A camera and a pair of lamps must sit back to back on a boat's mast, a smooth aluminium tube 32 mm across. Two of your parts, one from each side, hold them there.

Measured from the mast's axis, the camera housing's flat back is 20 mm ahead and the lamp bracket's 20 mm behind. Four M4 screws run from the bracket into the housing, 22 mm to each side and 28 mm above and below the middle. At mid-height the lamps' leads leave the mast astern through a 10 mm hole, with their plugs already on.

The camera weighs about 0.25 kg, centred 55 mm ahead of the axis, and sees 3 g. It must not creep round the tube. Salt, sun, vibration. 200 a year, two on each boat.

At 3 g the camera pulls with 7 N, or 0.4 N m round the mast. Friction can hold that if the grip is real, so the screws must squeeze the tube and not the parts against each other. Each half therefore stops 0.6 mm short of the mast's middle, which leaves a gap of 1.2 mm between them.

Each is a block of 56 × 78 mm, 19.4 mm deep, with a half-round seat of 32 mm diameter along its full height. The long seat spreads the pressure and keeps the camera upright. The flat back lies 20 mm from the axis, with 4 mm left behind the tube.

Four 4.5 mm holes pass the screws. A 10 mm hole through the middle lets the lamps' leads out. Only the aft one needs it, but with it in both, one part serves either side.

PA12 is tough and won't corrode or scratch the mast's coating. Powder printing needs no tool for 200 a year.

The part in FreeCAD (millimetres):

```python
"""Mast clamp, drawn with its seat down: from the mast's axis at mid-height, x runs to the side, y up the mast and z out to the flat back."""

import FreeCAD as App
import Part
from FreeCAD import Vector

CLEAR = {3: 3.4, 4: 4.5, 5: 5.5, 6: 6.6, 8: 9, 10: 10.2}
MAST_D = 32
LAMP_LEAD_HOLE = 10
CLAMP = (20, 56, 78)
CLAMP_SCREWS = [(y, z) for y in (-22, 22) for z in (-28, 28)]

clamp = Part.makeBox(CLAMP[1], CLAMP[2], CLAMP[0] - 0.6, Vector(-CLAMP[1] / 2, -CLAMP[2] / 2, 0.6))
clamp = clamp.makeFillet(4, [e for e in clamp.Edges if e.BoundBox.ZLength > 1])
clamp = clamp.cut(Part.makeCylinder(MAST_D / 2, CLAMP[2], Vector(0, -CLAMP[2] / 2, 0), Vector(0, 1, 0)))
clamp = clamp.cut(Part.makeCylinder(LAMP_LEAD_HOLE / 2, 3 * CLAMP[0], Vector(0, 0, -1.5 * CLAMP[0])))
for y, z in CLAMP_SCREWS:
    clamp = clamp.cut(Part.makeCylinder(CLEAR[4] / 2, 3 * CLAMP[0], Vector(y, z, -1.5 * CLAMP[0])))

result = clamp
Part.show(result)
```
